This part closes a press brake's oil tank and carries its hydraulics, 150 a year; it joins side plates 2,540 mm apart and tank walls with outer faces 425 and 860 mm behind the bend line. From the middle (x) and the bend line (y), it carries a 70 kg pump unit (M12, x 545 and 605, y 560 and 820) with an 86 mm strainer at (325, 690), an 83 mm filter bowl at (−330, 740), a valve manifold (M10 at (±130, 405) and (±70, 470), drain at (150, 490)), a G1 breather at (−1,120, 700) and a G1/2 case drain at (465, 480). It also holds a shaft hanger (M10, x −260, y 365 and 415), pipe brackets (M8, x ±650, y 365 and 405), pipe clamps near y 840 and the pendant arm's foot (M12, x −1,185 and −1,075, y 460), and lets a hand in for cleaning.

Most of this is screwed down from above, with oil space below where no nut can be held. The plate is therefore 12 mm S235, thick enough to give an M12 thread one diameter of grip.

- **Outline:** it reaches forward to y 340, 85 mm past the tank's front wall, because the hanger, the pipe brackets and the manifold's front screws stand there.
- **Large holes:** 96 mm for the strainer and 89 mm for the filter bowl let both lift out from above, with 5 and 3 mm to spare all round.
- **Cleaning:** an opening of 360 x 200 mm lies beside the strainer, 72 mm from its hole. Six M8 threads round it hold a lid.
- **Making:** a laser cuts the outline and the large openings. The threaded holes are drilled and tapped on the portal mill after welding and stress relief, so that welding can't shift them.

The model, in build123d:

```python
"""Tank top."""

from build123d import *

SIDES = (-1, 1)  # left, right
DOWN = (0, 0, -1)
LOW = (Align.CENTER, Align.CENTER, Align.MIN)
CUT = Mode.SUBTRACT
G_1_2 = (20.96, 1.814)
G_1 = (33.25, 2.309)
OIL_FILTER_PCD = 115  # bolts apart, along y
BETWEEN_HOUSINGS = 2540
HOUSING_T = 45
HOUSING_IN = BETWEEN_HOUSINGS / 2
HOUSING_X = HOUSING_IN + HOUSING_T / 2
TANK_Y = (425, 860)
TANK_TOP_T = 12
TANK_TOP_FRONT = 340
LID_AT = (25, 680)
LID_SIZE = (440, 280)
LID_SCREWS = [(x, y) for x in (-200, 0, 200) for y in (-120, 120)]
BREATHER_AT = (-1120, 700)
HANGER_X = -260
HANGER_SCREW_Y = (365, 415)
MANIFOLD_AT, MANIFOLD = (0, 440), (340, 160, 140)
MANIFOLD_SCREWS = [(s * x, y) for x, y in ((130, -35), (70, 30)) for s in SIDES]
SUPPLY_GALLERY = (50, 110)
RELIEF_DRAIN = (MANIFOLD[0] / 2 - 20, SUPPLY_GALLERY[0])
PUMP_AT = (500, 690)
PUMP_PORT = 175
BELL_FOOT_SCREWS = [(x, y) for x in (45, 105) for y in (-130, 130)]
SUCTION_AT = (PUMP_AT[0] - PUMP_PORT, PUMP_AT[1])
PUMP_CASE = 35
CASE_DRAIN_AT = (PUMP_AT[0] - PUMP_CASE, 480)
PILOT_CLAMP = (37, 13.5, 20)
PIPE_BRACKET_X = 650
PIPE_BRACKET_SCREW_Y = (365, 405)
GAUGE_CLAMP_X = 300
TWIN_CLAMP, TWIN_CLAMP_X = (36, 13.5, 20), (-1100, -450)  # DIN 3015-3: length, height of a half, pipes apart
FILTER_AT = (-330, 740)
FILTER_SCREWS = [(0, s * OIL_FILTER_PCD / 2) for s in SIDES]
STRAINER_HOLE = 96
SUCTION_SCREWS = [(0, -100), (0, 100)]
DIAL_INLET = (-90, 840)
TWIN_CLAMP_Y = DIAL_INLET[1] - TWIN_CLAMP[2] / 2
POST_SCREWS = [(-HOUSING_X, 380), *[(x, 460) for x in (-HOUSING_X, -1185, -1075)]]


def on(points, out, across=None):
    """Places at the points, with z along out and x along across."""
    return [Location(Plane(origin=p, z_dir=out, x_dir=across)) for p in points]


def block(x, y, z, mode=Mode.ADD):
    """A box between two values on each axis; one number is a width about 0."""
    spans = [s if isinstance(s, tuple) else (-s / 2, s / 2) for s in (x, y, z)]
    with Locations(tuple((a + b) / 2 for a, b in spans)):
        Box(*(abs(b - a) for a, b in spans), mode=mode)


def rods(points, way, d, length, mode=Mode.ADD):
    with Locations(*on(points, way)):
        Cylinder(d / 2, length, align=LOW, mode=mode)


def drilled(points, way, d, depth):
    rods(points, way, d, depth, CUT)


def outline(corners):
    """A face from corners (u, v), or (u, v, radius) where one is rounded."""
    with BuildSketch(mode=Mode.PRIVATE) as shape:
        with BuildLine():
            Polyline(*[c[:2] for c in corners], close=True)
        make_face()
        for u, v, radius in [c for c in corners if len(c) == 3]:
            fillet(shape.vertices().sort_by_distance((u, v, 0))[0], radius)
    return shape.sketch


def rectangle(u, v, radius=0):
    (u0, u1), (v0, v1) = [s if isinstance(s, tuple) else (-s / 2, s / 2) for s in (u, v)]
    return outline([(*c, radius) if radius else c for c in ((u0, v0), (u1, v0), (u1, v1), (u0, v1))])


def prism(axis, section, span, mode=Mode.ADD):
    """Extrudes a section along an axis. It is drawn in (y, z) for X, (x, z) for Y and (x, y) for Z."""
    a, b = sorted(span) if isinstance(span, tuple) else (-span / 2, span / 2)
    plane = {"X": Plane.YZ.offset(a), "Y": Plane.XZ.offset(-b), "Z": Plane.XY.offset(a)}[axis]
    extrude(plane * (outline(section) if isinstance(section, list) else section), amount=b - a, dir=plane.z_dir, mode=mode)


with BuildPart() as top:
    block(BETWEEN_HOUSINGS, (TANK_TOP_FRONT, TANK_Y[1]), (-TANK_TOP_T, 0))
    prism("Z", Pos(*LID_AT) * rectangle(LID_SIZE[0] - 80, LID_SIZE[1] - 80, 30), (-TANK_TOP_T, 0), CUT)
    for (x, y), pattern, d in ((LID_AT, LID_SCREWS, 8), (MANIFOLD_AT, MANIFOLD_SCREWS, 10), (MANIFOLD_AT, [RELIEF_DRAIN], 14),
                               (PUMP_AT, BELL_FOOT_SCREWS, 12), (SUCTION_AT, [(0, 0)], STRAINER_HOLE), (SUCTION_AT, SUCTION_SCREWS, 8), (FILTER_AT, [(0, 0)], 89),
                               (FILTER_AT, FILTER_SCREWS, 8), (BREATHER_AT, [(0, 0)], G_1[0]), ((0, 0), POST_SCREWS[2:], 12),
                               ((HANGER_X, 0), [(0, y) for y in HANGER_SCREW_Y], 10), (CASE_DRAIN_AT, [(0, 0)], G_1_2[0]),
                               *[((s * PIPE_BRACKET_X, 0), [(0, y) for y in PIPE_BRACKET_SCREW_Y], 8) for s in SIDES],
                               ((GAUGE_CLAMP_X, DIAL_INLET[1]), [(0, s * PILOT_CLAMP[2] / 2) for s in SIDES], 6), ((0, TWIN_CLAMP_Y), [(x, 0) for x in TWIN_CLAMP_X], 6)):
        drilled([(x + u, y + v, 0) for u, v in pattern], DOWN, d, TANK_TOP_T)

result = top.part
```
